A rubber contact edge runs round the front of a robot and ends on each flank. Its cut ends need a cap that holds them down and looks finished.

Datum: the end of the rubber, at its middle height, on the skirt's outer face; x points away from the rubber.
- Rubber section: 14 mm high, 11 mm proud, outer corners rounded 6 mm.
- The skirt, 1.2 mm thick, ends at x = 10.3. Behind it lies a panel with an M4 thread at x = 20.
- Projection from the skirt: no more than 16 mm, screw included.
- Knocks and scrapes from door frames; no sharp edges.
- Left and right flanks: 400 a year in total, with no money for a mould.

With no mould allowed, I print the block in PA12 powder and tumble it. The tough nylon suits a part that scrapes along door frames, and a pocket in the rubber's own shape costs nothing extra.

The pocket has 0.3 mm of play and swallows the last 11 mm of rubber. Around it the wall is 2.7 mm, above as well as at the sides, which sets the block's section at 20 × 14 mm.

The screw stands beyond the skirt's end, where the panel lies 1.2 mm deeper. Tightened there, a flat back would tilt into the gap. A 10 mm boss, 1.2 mm high, fills it and bears on the panel. The screw's head sinks into a 4 mm counterbore, flush with the face.

The free end has its corners cut back and rounded, and the outer face's edges have a 1.5 mm radius. The block's two corners at the pocket's mouth, above and below the rubber, would be sharp if left square, which the brief forbids: they have the same 1.5 mm radius, and 1.2 mm of the wall stays flat beside the rubber. Above and below the middle the shape is the same, so one print fits both flanks.

The model, in CadQuery:

```python
"""Bumper end block. Its back lies on the skirt at z = 0; y = 0 is the safety edge's middle, and the brief's datum, the end of the rubber, is at x = -150."""

import cadquery as cq

SKIRT_T = 1.2
EDGE_H = 14
EDGE_D = 11
EDGE_END_X = -150
BLOCK_X0, BLOCK_X1, BLOCK_H, BLOCK_D, BLOCK_SCREW_X, BLOCK_SINK = -161, -124, 20, 14, -130, 4
CLEAR = {3: 3.4, 4: 4.5, 5: 5.5, 6: 6.6}


def edge_section(play=0):
    """The safety edge's nose: u out from the skirt, v up from its middle."""
    h, d = EDGE_H / 2 + play, EDGE_D + play
    return cq.Sketch().polygon([(0, -h), (d, -h), (d, h), (0, h), (0, -h)]).vertices(">X").fillet(6 + play)


h = BLOCK_H / 2
outline = (
    cq.Sketch()
    .polygon([(BLOCK_X0, -h), (BLOCK_X1 - 5, -h), (BLOCK_X1, 5 - h), (BLOCK_X1, h - 5), (BLOCK_X1 - 5, h), (BLOCK_X0, h), (BLOCK_X0, -h)])
    .vertices("not <X")
    .fillet(3)
)
block = (
    cq.Workplane("XY")
    .placeSketch(outline)
    .extrude(BLOCK_D)
    .edges(">Z or (|Z and <X)")  # front rim, and the mouth's corners above and below the rubber
    .fillet(1.5)
)

mouth = (
    cq.Workplane(cq.Plane(origin=(BLOCK_X0, 0, 0), xDir=(0, 0, 1), normal=(1, 0, 0)))
    .placeSketch(edge_section(0.3))
    .extrude(EDGE_END_X - BLOCK_X0 + 1)
)
block = block.cut(mouth)

# boss that reaches the panel behind the skirt
boss = cq.Workplane("XY", origin=(BLOCK_SCREW_X, 0, 0)).circle(5).extrude(-SKIRT_T)
block = (
    block.union(boss)
    .copyWorkplane(cq.Workplane("XY", origin=(BLOCK_SCREW_X, 0, BLOCK_D)))
    .cboreHole(CLEAR[4], 2 * 3.8, BLOCK_SINK)
)

result = block
```
